- Need: a front face for a camera drone's nose. It shows the lights and lets in cooling air for the circuit boards behind.
- Coordinates in mm from the floor under the rotors' middle: x right, y forward, z up.
- It closes the body's front edge and is glued to the roof's part of it only, so that the roof still lifts off the hull. In plan this edge runs through (±11, 122.8), (±22.5, 119) and (±41.7, 98). The roof's edge passes x ±21, z 99 and x ±39.9, z 90.7, and is bevelled from there to x ±41.5, z 88.
- Three lamps behind it at x 0 and ±21, y 108.5, z 91. Through a clear guide fitted from behind, they light a bar in the middle and an eye on each side.
- The camera hangs below and needs the middle free under z 75.
- Rotor blades sweep 110 mm round (±151.5, 129.4).
- Only knocks load it. Dry outdoor use; 30,000 a year.

This is a face with openings, so it is moulded in PC-ABS and drawn straight toward the nose. The parting line sits at the back edge, out of sight, and the core fills the windows.

The piece follows the nose's plan at 3 mm depth along y, which leaves about 2 mm square to the slanting sides. Its outer corner stays some 3 mm outside the blades' circle. Its upper outer corners are bevelled like the roof's edge, from x 39.9, z 90.7 to x 41.5, z 88. A single corner at x 41.7, z 90.6, rounded by 2.5 mm, would stand about 0.9 mm proud of the roof's bevel.

The bar window is 32 x 3.6 mm at z 92.5. Each eye is five-sided, between x 24 and 38.5. The windows narrow by 1° toward the front, so the clear guide enters from behind and centres itself. The chin is set back 1 mm and ends at z 76, above the camera's space. Six slots of 3.4 x 2.4 mm in it give nearly 50 mm² for air.

CAD program (CadQuery, mm):

```python
"""Nose trim."""

import math
import cadquery as cq

DRAFT = 0.6
NOSE_HALF = 41.7
NOSE = [(NOSE_HALF + 2, 99), (22.5, 122, 3), (11, 125.8, 40)]
TRIM_DEPTH = 3
NOSE_FACE = [(11, 99.9, 60), (21.3, 99, 2), (39.9, 90.7, 3), (41.5, 88, 3), (NOSE_HALF, 78.5, 2), (33, 70, 2), (22, 82.5, 3)]  # x, z; the third and fourth follow the roof's bevel
EYE = [(38.5, 87.5, 2), (27.5, 92.3, 2), (24, 87.5, 2), (33, 75, 2), (38.5, 80, 2)]  # x, z
CHIN, CHIN_SUNK = [(22, 84), (29, 76)], 1  # under the nose's face: x, z
CHIN_SLOT, CHIN_SLOT_Z, CHIN_SLOT_PITCH = (3.4, 2.4), 79.8, 4.8
LIGHT_BAR, LIGHT_BAR_Z = (32, 3.6), 92.5


def slope(degrees):
    return math.tan(math.radians(degrees))


def both(half):
    """An outline from its right half."""
    return [*half, *[(-p[0], *p[1:]) for p in reversed(half)]]


def rect(u0, u1, v0, v1, r=0):
    return [(u0, v0, r), (u1, v0, r), (u1, v1, r), (u0, v1, r)]


def outline(points, workplane, inset=0.0):
    """Lines and arcs round the points, with their corner radii, moved inward by inset."""
    spots = [cq.Vector(p[0], p[1]) for p in points]
    turn = math.copysign(1, sum(a.cross(b).z for a, b in zip(spots, spots[1:] + spots[:1])))
    corners = []
    for k, (spot, point) in enumerate(zip(spots, points)):
        a, b = (spot - spots[k - 1]).normalized(), (spots[(k + 1) % len(spots)] - spot).normalized()
        na, nb = cq.Vector(-a.y, a.x) * turn, cq.Vector(-b.y, b.x) * turn
        tip = spot + (na + nb) * (inset / (1 + na.dot(nb)))
        if len(point) < 3 or not point[2]:
            corners.append([tip])
            continue
        radius = max(point[2] - inset * math.copysign(1, a.cross(b).z * turn), 0.2)
        half = math.acos(a.dot(b)) / 2
        leg = radius * math.tan(half)
        corners.append([tip - a * leg, tip + (b - a).normalized() * (radius * (1 / math.cos(half) - 1)), tip + b * leg])
    start = corners[0][-1]
    path = workplane.moveTo(start.x, start.y)
    for corner in corners[1:] + corners[:1]:
        path = path.lineTo(corner[0].x, corner[0].y)
        if len(corner) == 3:
            path = path.threePointArc(corner[1], corner[2])
    return path.close()


def pad(points, a, b, draft=DRAFT, inset=0.0):
    """An outline extruded along y from a to b, narrowing by its draft."""
    start = outline(points, cq.Workplane("XZ", origin=(0, a, 0)), inset)
    end = outline(points, cq.Workplane("XZ", origin=(0, b, 0)), inset + abs(b - a) * slope(draft))
    return cq.Workplane(obj=cq.Solid.makeLoft([start.val(), end.val()], True))


def behind_nose(depth):
    """All that lies more than depth behind the nose's face."""
    points = both([(60, -120), (60, 81.3), *NOSE])
    return outline(points, cq.Workplane("XY", origin=(0, -depth, 0))).extrude(130)


def nose_slab(front, rear):
    return behind_nose(front).cut(behind_nose(rear))


def eye():
    return pad(EYE, 96, 130, 1, -14 * slope(1))


def light_bar():
    w, h = LIGHT_BAR
    return pad(rect(-w / 2, w / 2, LIGHT_BAR_Z - h / 2, LIGHT_BAR_Z + h / 2, 1.5), 116, 130, 1, -0.15)


def chin_slots():
    """Three to a side; the air for the boards comes in by these."""
    w, h = CHIN_SLOT
    slot = pad(rect(-w / 2, w / 2, -h / 2, h / 2, 0.6), 120, 126, -1)
    return [slot.translate((k * CHIN_SLOT_PITCH, 0, CHIN_SLOT_Z)) for k in range(-3, 4) if k]


face = pad(both(NOSE_FACE), 96, 128).intersect(nose_slab(0, TRIM_DEPTH))
chin = pad(both(CHIN), 96, 128).intersect(nose_slab(CHIN_SUNK, TRIM_DEPTH))
part = face.union(chin)
for opening in [eye(), eye().mirror("YZ"), light_bar(), *chin_slots()]:
    part = part.cut(opening)

result = part
```
